Cylinder and frame of a double-acting air actuator, 8 bar, 4,000 a year. Datum: where cylinder axis (x) and pinion axis (z, up) cross.

- Two 63 mm pistons with O-rings; end caps at x = ±63, each on four M6 at y = ±25, z = 30.5 and -32.5.
- Pinion, entering from below: foot for a 32 mm bore up to z = -30.5; top journal 13.95 mm. Its bearing, 17.06 mm outside, stands 4.8 mm above a face at z = 32.7.
- Cam on the pinion: 46 mm across, z = 18 to 31, fitted through the cylinder.
- Two M6 stop screws from the side, x = ±10, z = 27.5, 6 kN each, each sealed at the wall by a 5 x 2 mm O-ring.
- Base z = -42.5: ISO 5211 F05 and F07. Top z = 45: four M5 at 80 x 30 mm.
- Two G1/4 ports, 24 mm apart, on one side, with four M5 in two rows 32 mm apart for a valve (VDI/VDE 3845). One feeds between the pistons, the other both caps at y = -29, z = -22.

Everything along the cylinder has one section, so I extrude it in 6063-T6, saw it, mill it to 126 mm and machine the rest. The die also forms the 4 mm gallery that feeds both caps, which saves a long drilling. Hard anodising gives the honed bore a wearing surface.

The plain side wall is 4.5 mm thick at its thinnest. At 8 bar its hoop stress is 0.8 x 31.5 / 4.5 = 5.6 MPa, so threads and ports set the section, not pressure. A thicker pad on one side, out to y = -47, holds the G1/4 threads.

The cam turns in an undercut pocket 47 mm across. Each stop screw has about 13 mm of thread between its seal recess and that pocket. Bearing seat and foot bore are cut in line from below. Cones 2 mm long lead the O-rings into the cylinder, the foot bore and the top hole.

The part in build123d (millimetres):

```python
"""Housing."""

from build123d import *

PITCH = {3: 0.5, 5: 0.8, 6: 1, 8: 1.25, 16: 2}
G14 = 13.157
G14_DRILL = 11.8
ON, UNDER = (Align.CENTER, Align.CENTER, Align.MIN), (Align.CENTER, Align.CENTER, Align.MAX)
F05 = 50
F07 = 70
BORE, END_X, BASE_Z, TOP_Z = 63, 63, -42.5, 45
WALL_Y, SHOULDER_Z, TOP_Y, BASE_Y = 36, 37.5, 20.5, 33.5
PAD_Y, PAD_TOP, PAD_BOTTOM = -47, 6.5, -37.5
PORT_X, PORT_Z, PAD_ROW = 12, -16, 16  # VDI/VDE 3845 air pad: ports 24 apart, staggered M5 rows 32 apart
PAD_HOLES = [(-PORT_X, PORT_Z + PAD_ROW), (0, PORT_Z + PAD_ROW), (0, PORT_Z - PAD_ROW), (PORT_X, PORT_Z - PAD_ROW)]
TOP_HOLES = (80, 30)  # VDI/VDE 3845
PORT_THREAD, PORT_DEPTH = 12.5, 14.5
GALLERY, AIRWAY, LEAD_IN, LEAD_L = (-29, -22), 4, 0.7, 2
FEEDS = [(-PORT_X, PORT_Z + 3, 23), (PORT_X, PORT_Z - 3.8, 19)]  # x, z, depth: A to the bore, B to the gallery
TAPS = {"cap": (6, 14), "F05": (6, 11), "F07": (8, 12), "top": (5, 10), "pad": (5, 8), "pinion": (6, 14)}  # size, depth
CAP_SCREWS = [(y, z) for y in (-25, 25) for z in (-32.5, 30.5)]
STOP_X = 10
STOP_Z = 27.5
STOP_THREAD = 17  # through the wall into the cam's pocket
STOP_SEAL_D, STOP_SEAL_DEPTH = 9, 1.6  # the O-ring overfills recess and thread by 5%, and so reaches the root
FOOT_BORE = 32
JOURNAL_BORE = 14.3
CAM_Z = 18
CAM_T = 13
POCKET_R = 23.5
POCKET_H = 12
BEARING_D = 17
BEARING_L = 5
THRUST_T = 1.5
POCKET_Z = CAM_Z + CAM_T + THRUST_T + 0.2


def outline(corners):
    """A face in the open sketch from corners (u, v) or (u, v, radius)."""
    area = sum(a[0] * b[1] - a[1] * b[0] for a, b in zip(corners, [*corners[1:], corners[0]]))
    face = Face(Wire.make_polygon([c[:2] for c in corners][::1 if area > 0 else -1]))
    for u, v, radius in (c for c in corners if len(c) == 3):
        face = face.fillet_2d(radius, [face.vertices().sort_by_distance((u, v, 0))[0]])
    return add(face)


def tapped(size, depth):
    """Blind tapped holes at the open locations; the drill goes two pitches further."""
    Hole(size / 2, depth)
    Hole((size - PITCH[size]) / 2, depth + 2 * PITCH[size])


SECTION = [(BASE_Y, BASE_Z, 2), (WALL_Y, PAD_BOTTOM + 10, 10), (WALL_Y, SHOULDER_Z, 2), (TOP_Y + 1, SHOULDER_Z, 2.5), (TOP_Y, TOP_Z, 2),
           (-TOP_Y, TOP_Z, 2), (-TOP_Y - 1, SHOULDER_Z, 2.5), (-WALL_Y, SHOULDER_Z, 2), (-WALL_Y, PAD_TOP, 3), (PAD_Y, PAD_TOP, 2),
           (PAD_Y, PAD_BOTTOM, 2), (-BASE_Y, PAD_BOTTOM, 2), (-BASE_Y, BASE_Z, 2)]

with BuildPart() as housing:
    with BuildSketch(Plane.YZ):
        outline(SECTION)
        Circle(BORE / 2, mode=Mode.SUBTRACT)
        with Locations(GALLERY):
            Circle(AIRWAY / 2, mode=Mode.SUBTRACT)
    extrude(amount=END_X, both=True)
    for way in (1, -1):
        with Locations(*[Plane((way * END_X, y, z), z_dir=(way, 0, 0)) for y, z in CAP_SCREWS]):
            tapped(*TAPS["cap"])
    # Seats of the pinion, and the ISO 5211 base
    with Locations(Plane.YX.offset(-BASE_Z)):
        CounterBoreHole(BEARING_D / 2, FOOT_BORE / 2, POCKET_Z - BASE_Z, POCKET_Z + BEARING_L - BASE_Z)
        Hole(JOURNAL_BORE / 2)
        for circle, name in ((F05, "F05"), (F07, "F07")):
            with PolarLocations(circle / 2, 4, 45):
                tapped(*TAPS[name])
    with Locations((0, 0, POCKET_Z)):
        Cylinder(POCKET_R, POCKET_H, align=UNDER, mode=Mode.SUBTRACT)
    # Lead-ins for the O-rings
    for at, way, d in (((END_X, 0, 0), (-1, 0, 0), BORE), ((-END_X, 0, 0), (1, 0, 0), BORE), ((0, 0, BASE_Z), (0, 0, 1), FOOT_BORE),
                       ((0, 0, POCKET_Z + BEARING_L), (0, 0, 1), JOURNAL_BORE)):
        with Locations(Plane(at, z_dir=way)):
            Cone(d / 2 + LEAD_IN, d / 2 - LEAD_IN, 2 * LEAD_L, align=ON, mode=Mode.SUBTRACT)
    with Locations((0, 0, TOP_Z)), GridLocations(*TOP_HOLES, 2, 2):
        tapped(*TAPS["top"])
    with Locations(Plane.XZ.offset(-PAD_Y)):
        with Locations(*PAD_HOLES):
            tapped(*TAPS["pad"])
        with Locations((-PORT_X, PORT_Z), (PORT_X, PORT_Z)):
            CounterBoreHole(G14_DRILL / 2, G14 / 2, PORT_THREAD, PORT_DEPTH)
        for x, z, depth in FEEDS:
            with Locations((x, z)):
                Hole(AIRWAY / 2, depth)
    with Locations(Plane.XZ.offset(WALL_Y)), Locations((-STOP_X, STOP_Z), (STOP_X, STOP_Z)):
        CounterBoreHole(3, STOP_SEAL_D / 2, STOP_SEAL_DEPTH, STOP_THREAD)

result = housing.part
```
